The rear end of a servo motor needs a shield that carries the shaft's floating bearing and the encoder, takes about 300 N radially and 300 N from a wave spring, and keeps out coolant at up to 100 °C. With the housing's end face as datum and rearward positive, it enters a 168 mm bore, 10 deep, under M8 screws at (±57, ±78.5); the bearing (62 × 16 mm) starts at −14 with a 3 mm high spring, 51 to 61 mm across, behind it, winding leads reach back to −20, and the shaft's 30 mm tail ends at 12 and must be reachable from behind by a guide mandrel during assembly. The encoder's bracket stands at 24 on M3 screws at (±40.5, ±7), beside four M3 spacers on an 82 mm circle at 45°, and a sealed cover seats at 12, centres on a 100 mm diameter and takes four M5 screws on a 122 mm circle at 45°; 3000 a year.

Bearing hub, encoder deck and screw lugs form one hollow shape, which suits an A380 die casting at 3000 a year. The faces and diameters that locate or seal something are turned.

The seat is 62.02 mm, so the bearing's outer ring can slide as the housing grows. It runs from −15 to a shoulder at 5, just enough for 16 mm of bearing and 3 mm of spring. Behind it a 42 mm bore, turned with the seat, guides the assembly mandrel true to the bearing.

Eight ribs, 4 to 5 mm wide at the root, tie the hub to the rim. The deck is about 6 mm thick under its M3 threads and is turned to 100 mm outside, so it also centres the cover. The spigot has 0.04 mm of play and a groove that squeezes a 2 mm O-ring to 1.6 mm. Four lugs, 12 mm thick, carry the M8 screws, while the rim between them is thinner.

The part in CadQuery (millimetres):

```python
"""Rear shield."""

from math import cos, radians, sin, tan
import cadquery as cq

PITCH = {3: 0.5, 4: 0.7, 5: 0.8, 8: 1.25, 10: 1.5}
TAP_DRILL = {3: 2.5, 4: 3.3, 5: 4.2, 8: 6.8, 10: 8.5}
CLEARANCE = {3: 3.4, 4: 4.5, 5: 5.5, 8: 9}
DRILL_POINT = 118
STOCK = 0.5  # on the machined faces of die castings
CORE_DRAFT = 3
RIB_ROOT = 0.6
FLANGE_T = 17
TIE_X = 57
TIE_Y = 78.5
REAR_TIES = [(i * TIE_X, j * TIE_Y) for i in (1, -1) for j in (1, -1)]
REGISTER_D, REGISTER_L, REGISTER_PLAY = 168, 8, 0.04  # the spigot in the housing
ORING_AT, ORING_GROOVE_W, ORING_GROOVE_D = 3.8, 2.65, 164.8
HOUSING_L = 409
HOUSING_END = FLANGE_T + HOUSING_L
REAR_BEARING, REAR_BEARING_AT = (30, 62, 16), 412  # 6206
WAVE_SPRING = (51, 61, 3)
SHIELD, SHIELD_D, SHIELD_RIM, SHIELD_T, LUG_D, SHIELD_REACH = 188, 198, 5.5, 12, 18, 108
DECK_D, DECK, DECK_T, DECK_PCD, HUB_FACE = 100, 24, 6, 82, -15
GUIDE_BORE = 42  # H8, turned with the bearing seat; the rotor's guide mandrel slides in it
SHIELD_CAST = [(20.2, 4.5), (30.1, 4.5), (30.8, -15.5), (36.5, -15.5), (38.1, DECK - DECK_T, 1), (45.6, DECK - DECK_T, 1), (46.3, 7, 1.5), (78.2, 7, 1.5), (79, -8.5),
               (84.4, -8.5), (84.7, -STOCK), (83.6, 12.5), (50.7, 12.5), (50.4, DECK + STOCK), (35.7, DECK + STOCK), (34.9, 10, 1.5), (20.6, 10)]
SHIELD_MIDWALL = [(36.2, 7), (36.8, DECK - DECK_T + 1), (48, DECK - DECK_T + 1), (48, 10), (82, 10)]  # the ribs start here
REAR_SEAT_R = (REAR_BEARING[1] + 0.02) / 2  # H7, the ring floats
SPRING_SEAT = REAR_BEARING_AT + REAR_BEARING[2] + WAVE_SPRING[2] - HOUSING_END
REAR_SEAT_CONTOUR = [(REAR_SEAT_R + 0.8, HUB_FACE), (REAR_SEAT_R, HUB_FACE + 0.8), (REAR_SEAT_R, SPRING_SEAT), (GUIDE_BORE / 2 + 0.5, SPRING_SEAT),
                     (GUIDE_BORE / 2, SPRING_SEAT + 0.5), (GUIDE_BORE / 2, 11)]
DECK_CONTOUR = [(33, DECK), (DECK_D / 2 - 0.8, DECK), (DECK_D / 2, DECK - 2), (DECK_D / 2, SHIELD_T), (SHIELD_REACH, SHIELD_T)]
SPRING_PITCH = 14
DECK_SCREW = 40.5
SPRING_ON_DECK = [(i * DECK_SCREW, j * SPRING_PITCH / 2) for i in (1, -1) for j in (1, -1)]
COVER_PCD = 122
COVER_DEPTH = 12.5


def revolved(points):
    """A round piece about Z, from half its section through (r, z) or (r, z, corner radius)."""
    corners = [p[:2] for p in points]
    half = cq.Sketch().polygon([*corners, corners[0]])
    for r, z, radius in [p for p in points if len(p) == 3]:
        half = half.reset().vertices(cq.selectors.NearestToPointSelector((r, z, 0))).fillet(radius)
    return cq.Workplane("XZ").placeSketch(half.reset()).revolve(360, (0, 0, 0), (0, 1, 0))


def faced(contour, z):
    """The material between a turned face and the plane z beyond it."""
    return revolved([*contour, (contour[-1][0], z), (contour[0][0], z)])


def bored(contour):
    """The material between a bore's contour and the axis."""
    return revolved([*contour, (0, contour[-1][1]), (0, contour[0][1])])


def register_contour(face, way, reach):
    """A shield's spigot for the housing, and the face round it."""
    r, tip = (REGISTER_D - REGISTER_PLAY) / 2, face + way * REGISTER_L
    return [(r - 7, tip), (r - 0.8, tip), (r, tip - way * 0.8), (r, face), (reach, face)]


def groove(d, z, width, depth=3):
    """A groove with root diameter d, centred on z."""
    return revolved([(d / 2, z - width / 2), (d / 2 + depth, z - width / 2), (d / 2 + depth, z + width / 2), (d / 2, z + width / 2)])


def drilled_depth(d, depth):
    """How deep the tap drill goes for a thread of that depth."""
    return depth + 2 * PITCH[d]


def tapped(d, depth):
    """A blind tapped hole down from z = 0."""
    r, floor = TAP_DRILL[d] / 2, drilled_depth(d, depth)
    return revolved([(0, 0), (d / 2, 0), (d / 2, -depth), (r, -depth), (r, -floor), (0, -floor - r / tan(radians(DRILL_POINT / 2)))])


def bolt_circle(pcd, count=4, start=45):
    """Points on a pitch circle."""
    angles = [radians(start + 360 * k / count) for k in range(count)]
    return [(pcd / 2 * cos(a), pcd / 2 * sin(a)) for a in angles]


DECK_HOLES = bolt_circle(DECK_PCD) + SPRING_ON_DECK  # for the spacers and the encoder's bracket


def downward(z):
    """A workplane at height z that faces down."""
    return cq.Workplane(cq.Plane((0, 0, z), (1, 0, 0), (0, 0, -1)))


def shield_ribs():
    """The ribs from the hub to the rim, which reach up under the deck, and the bosses for the cover's screws"""
    bosses = downward(10).pushPoints(bolt_circle(COVER_PCD)).circle(5.8).extrude(15, taper=CORE_DRAFT)
    return (
        downward(DECK)
        .polarArray(57.5, 22.5, 360, 8)
        .rect(48, 5.6)
        .extrude(DECK + 5, taper=CORE_DRAFT)
        .cut(faced([(32, 7), *SHIELD_MIDWALL], DECK + 1))
        .union(bosses)
    )


def shield_casting():
    """The rear shield as it leaves the die."""
    rim = (
        cq.Sketch()
        .circle(SHIELD_D / 2)
        .push(REAR_TIES)
        .circle(LUG_D / 2)
        .reset()
        .clean()
        .vertices()
        .filter(lambda v: abs(v.Center().Length - SHIELD_D / 2) < 0.01 and abs(v.Center().y) > 1)
        .fillet(3)
        .reset()
        .rect(SHIELD, SHIELD, mode="i")
        .clean()
    )
    lugs = cq.Workplane("XY").pushPoints(REAR_TIES).circle(LUG_D / 2 - 0.5).extrude(SHIELD_T + STOCK, taper=2)
    body = (
        cq.Workplane("XY", origin=(0, 0, -STOCK))
        .placeSketch(rim)
        .extrude(SHIELD_RIM + STOCK, taper=2)
        .union(lugs)
        .cut(cq.Workplane("XY").circle(82).extrude(20, both=True))
        .union(revolved(SHIELD_CAST))
    )
    ribs = shield_ribs()

    def at_root(edge):
        """Whether an edge lies where the ribs and bosses meet the body."""
        middle = cq.Vertex.makeVertex(*edge.positionAt(0.5).toTuple())
        return all(middle.distance(piece.val()) < 0.001 for piece in (ribs, body))

    casting = body.union(ribs).edges().filter(at_root).fillet(RIB_ROOT)
    # Cored holes
    cover_cores = (
        downward(SHIELD_T + STOCK)
        .pushPoints(bolt_circle(COVER_PCD))
        .circle(TAP_DRILL[5] / 2 - 0.1)
        .extrude(COVER_DEPTH, taper=CORE_DRAFT)
    )
    tie_cores = (
        downward(SHIELD_T + STOCK)
        .pushPoints(REAR_TIES)
        .circle(CLEARANCE[8] / 2 - 0.2)
        .extrude(SHIELD_T + 2 * STOCK, taper=2.5)
    )
    return casting.cut(cover_cores).cut(tie_cores)


cover_screw = tapped(5, COVER_DEPTH).val()

shield = (
    shield_casting()
    .cut(faced(DECK_CONTOUR, DECK + 5))
    .cut(faced(register_contour(0, -1, SHIELD_REACH), -20))
    .cut(groove(ORING_GROOVE_D, -ORING_AT, ORING_GROOVE_W))
    .cut(downward(HUB_FACE).circle(SHIELD_REACH).extrude(5))
    .cut(bored(REAR_SEAT_CONTOUR))
    .copyWorkplane(cq.Workplane("XY", origin=(0, 0, SHIELD_T)))
    .pushPoints(bolt_circle(COVER_PCD))
    .cutEach(lambda loc: cover_screw.moved(loc), True)
    .copyWorkplane(cq.Workplane("XY", origin=(0, 0, DECK)))
    .pushPoints(REAR_TIES)
    .hole(CLEARANCE[8])
    .pushPoints(DECK_HOLES)
    .hole(3)
)

result = shield
```
